Three phase leads, each 2.3 mm thick and side by side at a pitch of 2.35 mm, leave a motor's winding through a round-ended window, 15 x 9 mm, in its aluminium housing, and must not chafe on the edges in years of vibration at up to 120 °C. The wall is 3.2 to 4.3 mm thick below the flat outer face, where a recess 17 x 11 mm and 1 mm deep surrounds the window; a gasket lies over the recess's rear edge. Yearly need: 20,000.

The lining has to be soft, heat-proof and quick to push in by hand. Silicone, moulded in one piece, does all three.

A sleeve with a 1 mm wall lines the window and leaves 13 x 7 mm free. The three leads side by side take 7 mm, so they pass without being squeezed. The sleeve is 4.5 mm long, a little more than the thickest part of the wall, and so covers the inner edge all the way round.

A 1 mm flange fills the recess flush with the outer face. It stops the grommet from falling inward, and the gasket above stops it from working out, so it needs no glue. The die parts at the top of the flange, and a straight core forms the opening.

The part in FreeCAD (millimetres):

```python
"""Lead grommet. Lines the window; the gasket holds the rear edge of its flange down in the recess.

The housing's flat outer face lies at z = 0, and the sleeve reaches inward along -z.
"""

import FreeCAD as App
import Part
from FreeCAD import Vector

WINDOW = (15, 9)
GROMMET_WALL = 1
GROMMET_L = 4.5


def window_outline(margin=0):
    """The window for the phase leads, wider all round by margin."""
    width, height = (size + 2 * margin for size in WINDOW)
    r = height / 2
    x = width / 2 - r
    edges = [
        Part.LineSegment(Vector(-x, -r, 0), Vector(x, -r, 0)).toShape(),
        Part.Arc(Vector(x, -r, 0), Vector(x + r, 0, 0), Vector(x, r, 0)).toShape(),
        Part.LineSegment(Vector(x, r, 0), Vector(-x, r, 0)).toShape(),
        Part.Arc(Vector(-x, r, 0), Vector(-x - r, 0, 0), Vector(-x, -r, 0)).toShape(),
    ]
    return Part.Face(Part.Wire(edges))


grommet = window_outline(GROMMET_WALL).extrude(Vector(0, 0, -GROMMET_WALL))
grommet = grommet.fuse(window_outline().extrude(Vector(0, 0, -GROMMET_L)))
grommet = grommet.cut(window_outline(-GROMMET_WALL).extrude(Vector(0, 0, -GROMMET_L)))

result = grommet.removeSplitter()
Part.show(result)
```
